Each limb of a three-phase choke needs a carrier for its coil, 50 turns of 2 mm enamelled wire, which is at mains voltage while the core is earthed. The limb is 32 x 16 in section, with 49 between the core's two cross pieces, of which a 1 mm spacer against one of them leaves 48 free; neighbouring limbs are 32 apart between axes, with a 0.5 mm insulating sheet halfway. The wire must stay at least 3.5 from the cross pieces, its start has to get out past the finished layers, and everything is later cast in resin and runs warm; 60,000 are needed a year.

Glass-filled PA6 stands the heat and the pull of 2 mm wire on a thin tube. The tube's wall is 1.2 at the middle, and its bore there is 32.4 x 16.4, 0.4 over the limb.

The flanges stand 39.2 apart, which takes 18 turns a layer, so 50 turns need three layers. Nested, these build up 2 + 2 × 1.73 = 5.5 mm. The flanges rise 6.3 over the tube; two neighbours then leave 0.6 between them for the sheet.

Outside each flange the tube runs on as a 3 mm collar. Collar and flange together hold the layers 4.2 from the cross piece. A slot 2.4 wide in each flange lets the start of the wire out at either end. The start itself misses the 3.5: lying in the slot beside the layers, it reaches about 2.2 past the flange's inner face, which leaves 4.2 - 2.2 = 2.0 to the bare cross piece, and 3.0 to the one behind the spacer. The collars must grow from 3 to 3.6, and every coil must start at the spacer's end: 3.6 + 1.2 - 2.2 + 1 = 3.6. The flanges then stand 38 apart, which still takes 18 turns of 2.1 over the enamel. The bore widens from the middle toward both ends, so two cores can draw out of it, and the flanges and the tube's narrow sides fall away from the line where the mould's slides part.

CAD program (build123d, mm):

```python
"""Bobbin. The flanges and the tube's narrow faces fall away from the middle, where the mould's slides part."""

from math import radians, tan
from build123d import *

DRAFT = 0.6
ROOT_R = 0.5
LIMB = 16
STACK = 32
BOBBIN_PLAY, BOBBIN_T, BOBBIN_L, BOBBIN_BRIM, COIL_BUILD = 0.4, 1.2, 47.6, 0.5, 5.8
BORE_R, TUBE_R, BRIM_R = 0.8, 2, 5  # the bobbin's corners
BOBBIN_COLLAR, BOBBIN_SLOT = 3, 2.4  # the collars keep the coil 4.2 from the core's back and yoke
COIL_L = BOBBIN_L - 2 * (BOBBIN_COLLAR + BOBBIN_T)


def lean(length, angle):
    return length * tan(radians(angle))


def outline(w, h, r=0, at=((0, 0),)):
    """Rectangles, rounded by r, about each of the places."""
    with BuildSketch() as sketch:
        with Locations(*at):
            if r:
                RectangleRounded(w, h, r)
            else:
                Rectangle(w, h)
    return sketch.sketch


def polygon(points, r=0):
    with BuildSketch() as sketch:
        with BuildLine():
            Polyline(*points, close=True)
        make_face()
        if r:
            fillet(sketch.vertices(), r)
    return sketch.sketch


def bent(points, corners):
    """The section of a bent strip: a polygon whose corners, by number, have these radii."""
    with BuildSketch() as sketch:
        add(polygon(points))
        for k, radius in corners.items():
            fillet(sketch.vertices().sort_by_distance(points[k])[0], radius)
    return sketch.sketch


def symmetric(half):
    """The points of a right half, followed by their mirror images."""
    return [*half, *((-x, y) for x, y in reversed(half))]


def prism(sketch, z0, z1, draft=0, mode=Mode.ADD, r=0):
    """Extrudes a sketch from z0 to z1; it narrows by the draft on the way, and its far edges are rounded by r."""
    bodies = extrude(Plane.XY.offset(z0) * sketch, abs(z1 - z0), dir=(0, 0, z1 - z0), mode=Mode.PRIVATE).solids()
    if draft:
        foot = Plane((0, 0, z0), z_dir=(0, 0, z1 - z0))
        bodies = [body.draft(body.faces().filter_by(Plane.XY, reverse=True), foot, draft) for body in bodies]
    if r:
        bodies = [body.fillet(r, body.edges().group_by(Axis.Z)[-(z1 > z0)]) for body in bodies]
    add(bodies, mode=mode)


def across(sketch, x0, x1, mode=Mode.ADD):
    """Extrudes a side view (Y, Z) from x0 to x1."""
    extrude(Plane.YZ.offset(x0) * sketch, abs(x1 - x0), dir=(x1 - x0, 0, 0), mode=mode)


def blend(r):
    """Rounds the roots of what was added last."""
    fillet(edges(Select.NEW), r)


def around_limb(gap, r):
    return outline(STACK + BOBBIN_PLAY + 2 * gap, LIMB + BOBBIN_PLAY + 2 * gap, r)


def bobbin_slot():
    """Leads the start of the wire out past the layers."""
    return outline(LIMB, BOBBIN_SLOT, ROOT_R, [(-(STACK + BOBBIN_PLAY + LIMB) / 2 - BOBBIN_T - 2 * ROOT_R, 0)])


end, flange, tube = BOBBIN_L / 2, COIL_L / 2 + BOBBIN_T, around_limb(BOBBIN_T, 0).bounding_box().max
narrow, rim = tube.X - lean(tube.Y, DRAFT), COIL_L / 2 + lean(LIMB, DRAFT)
with BuildPart() as bobbin:
    prism(around_limb(BOBBIN_T + COIL_BUILD + BOBBIN_BRIM, BRIM_R), 0, flange)
    across(polygon([(0, COIL_L / 2), *symmetric([(LIMB, rim), (LIMB, flange)])]), -STACK, STACK, Mode.INTERSECT)
    prism(bent(symmetric([(narrow, -tube.Y), (tube.X, 0), (narrow, tube.Y)]), dict.fromkeys((0, 2, 3, 5), TUBE_R)), 0, end)
    blend(ROOT_R)
    prism(bobbin_slot(), 0, end, mode=Mode.SUBTRACT)
    prism(around_limb(lean(end, DRAFT), BORE_R), end, 0, DRAFT, Mode.SUBTRACT)
    mirror(about=Plane.XY)

result = bobbin.part
```
